This holder lets a plotter's drag blade swivel freely and lifts out by hand for a blade change. It drops from above into a 12 mm eye, 14 mm deep, and rests on the eye's top face, the datum; a thumb screw presses on it 7 mm below. The blade has a 2 mm shank, is 22 mm long and has its tip 40 mm below datum. It turns in two bearings, 2 × 5 × 2.5 mm, and is held up by a 3 × 2 mm magnet above it. A depth-setting nose and its lock ring, both threaded M8 × 0.75, screw on below. If the blade catches, the running drive can push its tip sideways with 150 N; a slow jam can reach 400 N, and may cost the holder. A pen holder stands 25 mm away. The yearly quantity is 200.

Everything here shares one axis, so the body is turned from aluminium. The 11.95 mm shank slides into the eye with 0.05 mm of play, and a 15 mm collar rests on top, 10 mm clear of a similar one on the pen. Above the eye, 29 mm remains to grip.

The bearings press into a bore of 4.99 mm from below, 15.6 mm deep; reaming it in the same chucking as the shank keeps the blade on axis. The depth lets the bearings sit 12.4 mm apart between centres, against the tilt from the tip. A narrower bore above takes the magnet.

The lower 12 mm carries the M8 × 0.75 thread, whose fine pitch leaves wall around the bearings. The weakest section is the 6.8 mm relief above it: 150 N × 20.5 mm over 21.9 mm³ gives 140 MPa, below the alloy's yield of about 240. At 400 N it gives way there.

The model, in CadQuery:

```python
"""Knife body. z points up; the datum, the eye's top face, is at z = 46, and the blade's tip at z = 6."""

import cadquery as cq

LEAD_IN, PRESS = 0.5, 0.02  # chamfer at the lower ends of thread and shank; the bearings' bore is half of PRESS smaller than they are
TOOL_D = 12
LIFT = 6
ARM_Z = (32, 46)
HOLDER_D = TOOL_D - 0.05
COLLAR = (15, 3)
KNIFE_Z = (13, 75)
NOSE_THREAD = (8, 0.75)
THREAD_L = 12
RELIEF = (6.8, 1.5)
BLADE_L = 22
BLADE_BEARING = (2, 5, 2.5)
BEARING_BORE = 15.6
MAGNET = (3, 2)


def holder_top(top):
    """A holder's outline from its collar, which rests on the eye, up to its top."""
    r, (d, t), z = HOLDER_D / 2, COLLAR, ARM_Z[1]
    return [(r, z), (d / 2, z), (d / 2, z + t), (r, z + t), (r, top - 1), (r - 1, top)]


def knife_outline():
    r, thread, low = HOLDER_D / 2, NOSE_THREAD[0] / 2, KNIFE_Z[0]
    neck = low + THREAD_L
    return [(thread - LEAD_IN, low), (thread, low + LEAD_IN), (thread, neck), (RELIEF[0] / 2, neck), (RELIEF[0] / 2, neck + RELIEF[1]),
            (r - LEAD_IN, neck + RELIEF[1]), (r, neck + RELIEF[1] + LEAD_IN), *holder_top(KNIFE_Z[1])]


nose = cq.Workplane("XY", origin=(0, 0, KNIFE_Z[0]))

body = (
    cq.Workplane("XZ")
    .polyline([(0, KNIFE_Z[0]), *knife_outline(), (0, KNIFE_Z[1])])
    .close()
    .revolve(360, (0, 0, 0), (0, 1, 0))
    .cut(nose.circle((BLADE_BEARING[1] - PRESS / 2) / 2).extrude(BEARING_BORE))
    .cut(nose.circle((MAGNET[0] + 0.1) / 2).extrude(LIFT + BLADE_L + MAGNET[1] - KNIFE_Z[0]))
)

result = body
```
